- Closes a motor's brush tube, presses the brush's terminal onto its seat and helps to carry 2.1 A into the tube.
- Datum: the mouth of the brass tube.
- Tube: M5 x 0.5 thread, 3.3 mm deep, then a plain 4.5 mm bore to a seat 4.3 mm deep.
- Terminal: brass disc 4.3 mm across and 0.5 mm thick, lying on that seat. The brush spring behind it pushes with 0.5 N.
- A rubber cap lies 0.2 mm above the mouth, so nothing may stand out.
- The plug comes out each time the brush is changed, with a plain screwdriver.
- Two per motor, 3,000 a year.

The terminal's top lies 3.8 mm below the mouth. I make the plug 3.8 mm long, so it clamps the terminal and ends flush under the cap.

The thread in the tube stops 0.5 mm above the terminal. A full-size plug would jam there, so its front end is a plain nose, 4 mm across and 1.2 mm long, which enters the 4.5 mm bore. A 45° cone leads from the nose to the thread. About 1.8 mm of full thread remains, more than three turns, enough for a 0.5 N spring and a light clamp.

Free-cutting brass conducts well, suits the brass tube and turns quickly from bar. The thread is used dry, because a film of thread lock would hinder the current.

The slot is 1 mm wide and 0.8 mm deep, cut right across so that any small flat blade fits.

The model, in CadQuery:

```python
"""Brush plug. z = 0 is the nose's end, which lies on the terminal 3.8 mm below the tube's mouth; z points outward, to the slot."""

import cadquery as cq

EDGE = 0.3  # lead-in and edge chamfer
PLUG_D, PLUG_L, PLUG_NOSE_D, PLUG_NOSE_L, PLUG_SLOT = 5, 3.8, 4, 1.2, (1, 0.8)

plug = (
    cq.Workplane("XZ")
    .moveTo(0, PLUG_L)
    .lineTo(PLUG_D / 2, PLUG_L)
    .lineTo(PLUG_D / 2, PLUG_NOSE_L + (PLUG_D - PLUG_NOSE_D) / 2)
    .lineTo(PLUG_NOSE_D / 2, PLUG_NOSE_L)
    .lineTo(PLUG_NOSE_D / 2, 0)
    .lineTo(0, 0)
    .close()
    .revolve(360, (0, 0, 0), (0, 1, 0))
    .faces(">Z")
    .edges()
    .chamfer(EDGE)
)

slot_width, slot_depth = PLUG_SLOT
slot = (
    cq.Workplane("XY", origin=(0, 0, PLUG_L - slot_depth))
    .rect(2 * PLUG_D, slot_width)
    .extrude(slot_depth)
)
plug = plug.cut(slot)

result = plug
```
